The upper arm of a 5 kg robot needs a straight member between its shoulder and elbow housings, which are 112 mm across. A spigot enters from each end, 79.9 mm in diameter and 35 mm long. The shoulders of the two spigots are 295 mm apart. Each spigot has five M4 threads, 9 mm from its shoulder, spaced 72° from 36° on. Round each end stand ten screw heads, 7 mm across and 4 mm high, on a 96.5 mm circle. The shoulder joint can put 150 N m into the member, and sag matters more than strength. Wires run inside, covers later hide the last 13.7 mm at both ends, and 2,000 are needed a year.

Stiffness for little mass means a wide thin tube. I take 88.9 × 5 mm in 6061-T6. Under 150 N m its ends tilt by 150,000 × 295 / (69,000 × 1.16 million) = 0.00055 rad.

It is stock tube cut to 295 mm, so the work is at the ends. Each is bored to 80 mm for 36 mm, which trues the seat for a bonded spigot and leaves a 4.45 mm wall. The neighbouring screw heads come within 44.75 mm of the axis, almost touching the tube, so the first 4 mm are turned down to 87 mm. Even there 150 N m gives only 8 MPa. Five countersunk holes per end take flat-headed screws that lie under the covers. Drilling in a jig keeps both ends in line.

The part in build123d (millimetres):

```python
"""Upper arm tube."""

import math
from dataclasses import dataclass
from build123d import *

UPPER_ARM = 425
DRAFT = 1
CORE = {2: 1.6, 2.5: 2.05, 3: 2.5, 4: 3.3, 5: 4.2, 6: 5, 8: 6.8, 10: 9, 12: 11}
CLEAR = {2: 2.4, 2.5: 2.9, 3: 3.4, 4: 4.5, 5: 5.5, 6: 6.6, 8: 9, 10: 11}


class Large:
    """The joint at either end of the arm. The tube needs only branch_l, from the joint's axis to the end face of its housing."""

    name = "Large"
    d, length, branch_z, branch_l, wall, blend = 112, 133, 76, 62, 2.6, 4
    ring_id, ring_t, cap_circle, cap_m, rib_r = 93, 3.5, 102, 3, 3.6
    # the bulkhead that the drive is screwed to
    bulkhead_d, bulkhead_top, mount_circle, mount_pin = 88.6, 28.5, 95.5, 13
    mount_angles = (22, 57, 90, 123, 158, 202, 237, 270, 303, 338)  # between the ribs and the bearing's notches
    # output flange and cable tube
    flange_d, flange_top, flange_circle, flange_m = 106, 6, 96.5, 4
    tube_d, tube_bore, steady_d, bundle_d = 18, 15, 23, 3.6  # 6703
    # crossed roller bearing
    bearing_d, bearing_top, race_d, race_top, seal_d, notch_angle = 104, 22.5, 76, 21.5, 84, 0
    # strain wave gear of size 25
    cup_d, boss_d, boss_z, boss_top, boss_circle, boss_n, boss_m = 63, 40, 10.5, 14, 30, 8, 6
    spline_d, spline_pilot, spline_z, spline_top, spline_circle, spline_n = 85, 67, 34.5, 44.5, 75, 12
    # motor and its case
    case_d, shield_top, case_top, case_floor, post_circle, post_m = 88, 52.5, 89.5, 5, 81.5, 3
    stator_d, rotor_d, rotor_bore, stack_z, stack_l, end_turn = 76, 48, 30, 57.5, 22, 4
    shaft_d, shaft_seal_d, ball_d, ball_w, ball_ring = 25, 32, 37, 7, 28.8  # 6805
    # brake, encoders and board
    brake_d, brake_l, brake_circle, magnet_l, disc_d = 63, 15, 56, 7.5, 49
    encoder_d, board_d, board_flat, board_notch, board_circle, board_hole = 46, 98, 43, 9.5, 80, 13


ARM_TUBE_D, ARM_TUBE_WALL = 88.9, 5  # wall
TUBE_FLANGE_TOP, TUBE_SEAT_D, TUBE_LAP, TUBE_SCREW_Z = 3, 80, 35, 9
TUBE_NECK_D, TUBE_NECK_L = 87, 4  # room for the heads of the flange's screws
ARM_TUBE_L = UPPER_ARM - 2 * (Large.branch_l + TUBE_FLANGE_TOP)
DOWN = (Align.CENTER, Align.CENTER, Align.MAX)


def polar(r, angle):
    return r * math.cos(math.radians(angle)), r * math.sin(math.radians(angle))


def lean(height, angle=DRAFT):
    return height * math.tan(math.radians(angle))


def side(r, angle, z):
    """A plane that looks outward from the z axis; its x runs along that axis."""
    return Plane((*polar(r, angle), z), x_dir=(0, 0, 1), z_dir=(*polar(1, angle), 0))


def chamfered(corners):
    """The points of an outline whose corners (u, v, size) are chamfered."""
    points = []
    for k, (u, v, *size) in enumerate(corners):
        if not size:
            points.append((u, v))
        for other in (corners[k - 1], corners[(k + 1) % len(corners)]) if size else ():
            share = size[0] / math.dist((u, v), other[:2])
            points.append((u + (other[0] - u) * share, v + (other[1] - v) * share))
    return points


def section(corners):
    """Half section (radius, z) of a round piece."""
    with BuildSketch(Plane.XZ) as sketch:
        with BuildLine():
            Polyline(*chamfered(corners), close=True)
        make_face()
    return sketch.sketch


@dataclass
class Holes:
    """Like holes in a face. Tapped ones have their major diameter d over the length of the thread."""

    face: Plane
    at: list
    d: float
    depth: float
    thread: float = 0
    reamed: bool = False
    counterbore: tuple = ()  # diameter, depth
    sink: float = 0  # diameter of a 90 degree countersink

    def places(self, lift=0):
        """Where the screws' heads bear."""
        seat = self.counterbore[1] if self.counterbore else 0
        return [self.face.location * Pos(x, y, lift - seat) for x, y in self.at]

    def cutter(self):
        r = (CORE[self.d] if self.thread else self.d) / 2
        with BuildPart() as tool:
            if self.reamed:
                Cylinder(r, self.depth, align=DOWN)
            r, depth = (r - 0.1, self.depth + 0.6) if self.reamed else (r, self.depth)
            revolve(section([(0, 0), (r, 0), (r, -depth), (0, -depth - lean(r, 31))]), Axis.Z)
            if self.thread:
                Cylinder(self.d / 2, self.thread, align=DOWN)
            if self.counterbore:
                Cylinder(self.counterbore[0] / 2, self.counterbore[1], align=DOWN)
            if self.sink:
                Cone(0, self.sink / 2, self.sink / 2, align=DOWN)
        return tool.part


def drill(*patterns):
    for holes in patterns:
        cutter = holes.cutter()
        with Locations(*[holes.face.location * Pos(x, y) for x, y in holes.at]):
            add(cutter, mode=Mode.SUBTRACT)


TUBE_SCREW_ANGLES = range(36, 360, 72)


def arm_tube_holes():
    return [Holes(side(ARM_TUBE_D / 2, a, z), [(0, 0)], CLEAR[4], ARM_TUBE_WALL + 1, sink=9.6) for z in (TUBE_SCREW_Z, ARM_TUBE_L - TUBE_SCREW_Z) for a in TUBE_SCREW_ANGLES]


def bored_ends(d, wall, length, seat, lap):
    """The inside of a tube whose ends are bored for spigots, from its far end back."""
    raw, depth = d / 2 - wall, lap + 1
    return [(seat / 2, length, 0.5), (seat / 2, length - depth), (raw, length - depth), (raw, depth), (seat / 2, depth), (seat / 2, 0, 0.5)]


def arm_tube_section():
    r, neck, end = ARM_TUBE_D / 2, TUBE_NECK_D / 2, ARM_TUBE_L
    return [(neck, 0), (neck, TUBE_NECK_L), (r, TUBE_NECK_L), (r, end - TUBE_NECK_L), (neck, end - TUBE_NECK_L), (neck, end),
            *bored_ends(ARM_TUBE_D, ARM_TUBE_WALL, end, TUBE_SEAT_D, TUBE_LAP)]


def lift(z):
    return Pos(0, 0, z)


with BuildPart() as part:
    revolve(section(arm_tube_section()), Axis.Z)
    drill(*arm_tube_holes())

result = part.part
```
